Design the lid of a one-litre paint cup that hangs under a spray gun. The cup must go on and off by hand with a short twist.

Datum: the cup's rim. The neck is 80.6 mm inside and 83 mm outside, and narrows about 8.5 mm down. Three 4 mm round pins, 120 degrees apart, point inward 4.1 mm below the rim, their tips on a 75.7 mm circle; each may carry 60 N. A gasket 85 × 73 × 2 mm is squeezed by 0.6 mm. In the centre a stem with a 17.5 mm shoulder drops through the lid; its M12 tail has flats 10.5 mm apart and is 11 mm long, with a 4 mm locknut below. Anaerobic adhesive seals the stem in the lid. The trigger sweeps 24 mm above the rim.

Air must enter as paint leaves. With the gun's nose straight down, paint reaches 28 mm behind the axis and mustn't run out. 30,000 a year.

A spigot with three ramps lets the pins do the work of a thread in a fraction of a turn. The 80 mm spigot enters the neck; the pins pass through three gaps and climb at 8 mm per turn. A 54 degree twist lifts the cup 1.2 mm. The slope is 1.9 degrees, so it can't run back, and the ramps continue to 90 degrees for a settled gasket. Under each closed pin the ledge is 2.5 mm thick, ample for 60 N.

Ribs, dome and a keyed hole at this volume suit die casting in A380, with 2 degrees of draft and a wall of about 2.5 mm in the dome. The rim is thicker, up to about 7 mm, and the spigot is cast about 6 mm thick. The sealing faces are then turned and the ramps milled. The centre is 4.5 mm thick for the stem, its hole flattened to 10.7 mm at the underside so the stem can't turn.

A 1.5 mm vent sits 31 mm behind the axis, about 2 mm clear of the paint. The 92 mm rim has 160 fine ribs for grip, and the top is 12.4 mm above the cup's rim.

The part in FreeCAD (millimetres):

```python
"""Lid. Z = 0 is the underside of the cup, so the cup's rim is at Z = 143.1; +X points to the gun's rear."""

import FreeCAD as App
import Part
from FreeCAD import Vector
from math import atan2, cos, degrees, radians, sin, sqrt, tan

M12 = (12, 1)
RIB_DEPTH = 0.4  # on the rim
LID_STEM_AF = 10.5
RIVETS = 3
RIVET_Z = 139
RIVET_ANGLE = 207
RIVET_PIN_D = 4
LID_D, LID_FLAT_D, LID_RIBS = 92, 20, 160
LID_TOP, LID_EDGE, LID_UNDER = 155.5, 149, 144.5
LID_WALL, LID_BOSS, LID_STOCK, LID_DRAFT = 2.5, 4.5, 0.8, 2
LID_HOLE, LID_HOLE_AF = M12[0] + 0.2, LID_STEM_AF + 0.2
VENT_D, VENT_AT = 1.5, (31, 0)  # behind the axis
SPIGOT_D, SPIGOT_ROOT_D, SPIGOT_BORE, SPIGOT_END, SPIGOT_NECK = 80, 74.5, 70, 134.5, 139.5
RAMP_LEAD, RAMP_TURN, RAMP_ARC, RAMP_SLOT, GAP_D, GAP_ARC = 8, 54, 90, 4, 10, 8
GAP_R, GAP_ANGLE = (SPIGOT_ROOT_D + GAP_D) / 2 + 0.05, RIVET_ANGLE - RAMP_TURN
RAMP_START = RIVET_Z - RIVET_PIN_D / 2 - RAMP_LEAD * RAMP_TURN / 360
RAMP_END = RAMP_START + RAMP_LEAD * RAMP_ARC / 360

ORIGIN, Z_AXIS = Vector(0, 0, 0), Vector(0, 0, 1)


def turned(*corners):
    """A solid round Z through corners (diameter, z), closed along the axis."""
    points = [(0, corners[0][1]), *[(d / 2, z) for d, z in corners], (0, corners[-1][1])]
    outline = [Vector(x, 0, z) for x, z in points]
    return Part.Face(Part.makePolygon(outline + outline[:1])).revolve(ORIGIN, Z_AXIS, 360)


def rod(d, start, end):
    return Part.makeCylinder(d / 2, end - start, Vector(0, 0, start))


def serrations(d, low, high, count, lean=0):
    """The grooves between the fine ribs of the rim."""
    corners = [
        Vector(d / 2 - RIB_DEPTH, 0, low),
        Vector(d / 2 + 0.2, -RIB_DEPTH - 0.2, low),
        Vector(d / 2 + 0.2, RIB_DEPTH + 0.2, low),
    ]
    height = high - low
    outline = Part.Face(Part.makePolygon(corners + corners[:1]))
    groove = outline.extrude(Vector(-height * tan(radians(lean)), 0, height))
    return [groove.rotated(ORIGIN, Z_AXIS, 360 * k / count) for k in range(count)]


def tangent_centre(start, tangent, end):
    """Centre of the arc in XZ that leaves start along tangent and reaches end."""
    normal = Vector(tangent.z, 0, -tangent.x)
    chord = end - start
    return start + normal * (chord.dot(chord) / (2 * chord.dot(normal)))


def arc(start, end, centre):
    """The shorter arc from start to end."""
    radius = start.distanceToPoint(centre)
    middle = centre + ((start + end) / 2 - centre).normalize() * radius
    return Part.Arc(start, middle, end).toShape()


def fillet(foot, corner, centre, side, radius):
    """Ends (on the line, on the arc) and centre of a fillet under an arc, where a line rises from foot to corner.

    side is 1 for a fillet on the +X side of the line, -1 for the other side.
    """
    along = (corner - foot).normalize()
    across = Vector(along.z, 0, -along.x) * side
    arc_radius = corner.distanceToPoint(centre)
    start = foot + across * radius
    offset = start - centre
    b = offset.dot(along)
    middle = start + along * (sqrt(b**2 - offset.dot(offset) + (arc_radius - radius) ** 2) - b)
    return middle - across * radius, centre + (middle - centre).normalize() * arc_radius, middle


def make_lid_hole():
    """Round hole with two flats, wider towards the top."""
    y = LID_HOLE_AF / 2
    x = sqrt((LID_HOLE / 2) ** 2 - y**2)
    low = LID_TOP - LID_BOSS
    growth = LID_BOSS * tan(radians(LID_DRAFT))
    angle = degrees(atan2(y, x))

    section = Part.makePolygon(
        [
            Vector(-x, -y, low),
            Vector(-x, y, low),
            Vector(-x, y + growth, LID_TOP),
            Vector(-x, -y - growth, LID_TOP),
            Vector(-x, -y, low),
        ]
    )
    flats = Part.Face(section).extrude(Vector(2 * x, 0, 0))
    side = Part.makeCone(LID_HOLE / 2, LID_HOLE / 2 + growth, LID_BOSS, Vector(0, 0, low), Z_AXIS, 2 * angle)
    sides = [side.rotated(ORIGIN, Z_AXIS, turn - angle) for turn in (0, 180)]

    # the draft rounds the corners between flats and sides
    corner = Part.makeCone(0, growth, LID_BOSS, ORIGIN, Z_AXIS, 90 - angle)
    corners = [
        corner.rotated(ORIGIN, Z_AXIS, turn).translated(Vector(cx, cy, low))
        for cx, cy, turn in ((x, y, angle), (-x, y, 90), (-x, -y, 180 + angle), (x, -y, 270))
    ]
    return flats.multiFuse(sides + corners).removeSplitter()


def make_lid_casting():
    r, boss, inside, parting = LID_D / 2, LID_FLAT_D / 2, LID_TOP - LID_WALL - 0.2, LID_UNDER - LID_STOCK
    dome_start = Vector(boss, 0, LID_TOP)
    dome_end = Vector(r - (LID_EDGE - parting) * tan(radians(LID_DRAFT)), 0, LID_EDGE)
    dome_centre = tangent_centre(dome_start, Vector(1, 0, -0.08), dome_end)
    under_start, under_end = Vector(boss + 2, 0, inside), Vector(SPIGOT_BORE / 2 - 0.8, 0, LID_EDGE)
    under_centre = tangent_centre(under_start, Vector(1, 0, -0.09), under_end)

    boss_foot = Vector(boss + 1, 0, LID_TOP - LID_BOSS)
    bore_foot = Vector(SPIGOT_BORE / 2, 0, SPIGOT_END - LID_STOCK)
    boss_line, boss_arc, boss_centre = fillet(boss_foot, under_start, under_centre, 1, 1.5)
    bore_line, bore_arc, bore_centre = fillet(bore_foot, under_end, under_centre, -1, 1.5)

    outer = Part.makePolygon(
        [
            dome_end,
            Vector(r, 0, parting),
            Vector(SPIGOT_D / 2 + 0.9, 0, parting),
            Vector(SPIGOT_D / 2 + 0.6, 0, SPIGOT_END - LID_STOCK),
            bore_foot,
            bore_line,
        ]
    )
    inner = Part.makePolygon(
        [boss_line, boss_foot, Vector(0, 0, LID_TOP - LID_BOSS), Vector(0, 0, LID_TOP), dome_start]
    )
    outline = Part.Wire(
        [
            arc(dome_start, dome_end, dome_centre),
            *outer.Edges,
            arc(bore_line, bore_arc, bore_centre),
            arc(bore_arc, boss_arc, under_centre),
            arc(boss_arc, boss_line, boss_centre),
            *inner.Edges,
        ]
    )
    casting = Part.Face(outline).revolve(ORIGIN, Z_AXIS, 360)
    return casting.cut(make_lid_hole()).cut(serrations(LID_D, parting, LID_EDGE + 1, LID_RIBS, LID_DRAFT))


def ramp():
    """One gap in the lid's spigot, and the ramp that rises from it to a stop"""
    helix = Part.makeHelix(RAMP_LEAD, RAMP_END - RAMP_START, SPIGOT_D / 2 - 1)
    near, far = SPIGOT_D / 2 - 1 - 5 / 2, SPIGOT_D / 2 - 1 + 5 / 2
    slot = Part.makePolygon(
        [
            Vector(near, 0, 0),
            Vector(far, 0, 0),
            Vector(far, 0, RAMP_SLOT),
            Vector(near, 0, RAMP_SLOT),
            Vector(near, 0, 0),
        ]
    )
    slope = Part.Wire(helix).makePipeShell([slot], True, True).translated(Vector(0, 0, RAMP_START))

    inner, outer = GAP_R - GAP_D / 2, GAP_R + GAP_D / 2
    c, s = cos(radians(GAP_ARC / 2)), sin(radians(GAP_ARC / 2))
    points = [
        (inner * c, -inner * s),
        (inner, 0),
        (inner * c, inner * s),
        (GAP_R * c - GAP_D / 2 * s, GAP_R * s + GAP_D / 2 * c),
        (outer * c, outer * s),
        (outer, 0),
        (outer * c, -outer * s),
        (GAP_R * c - GAP_D / 2 * s, -GAP_R * s - GAP_D / 2 * c),
        (inner * c, -inner * s),
    ]
    points = [Vector(x, y, SPIGOT_END - 1) for x, y in points]
    outline = Part.Wire([Part.Arc(*points[i : i + 3]).toShape() for i in (0, 2, 4, 6)])
    gap = Part.Face(outline).extrude(Vector(0, 0, SPIGOT_NECK - SPIGOT_END + 1.5))

    stop = rod(GAP_D, RAMP_END, SPIGOT_NECK + 0.5).translated(Vector(GAP_R, 0, 0)).rotated(ORIGIN, Z_AXIS, RAMP_ARC)
    return [gap, slope, stop]


ramps = [tool.rotated(ORIGIN, Z_AXIS, GAP_ANGLE + 360 * k / RIVETS) for tool in ramp() for k in range(RIVETS)]
spigot = turned((SPIGOT_D - 2, SPIGOT_END), (SPIGOT_D, SPIGOT_END + 1), (SPIGOT_D, SPIGOT_NECK)).cut(ramps)
body = turned((SPIGOT_ROOT_D, SPIGOT_END), (SPIGOT_ROOT_D, LID_UNDER), (LID_D + 1, LID_UNDER), (LID_D + 1, LID_TOP + 1))
vent = rod(VENT_D, LID_UNDER, LID_TOP).translated(Vector(*VENT_AT, 0))

result = spigot.fuse(body).removeSplitter().common(make_lid_casting()).cut(vent).removeSplitter()
Part.show(result)
```
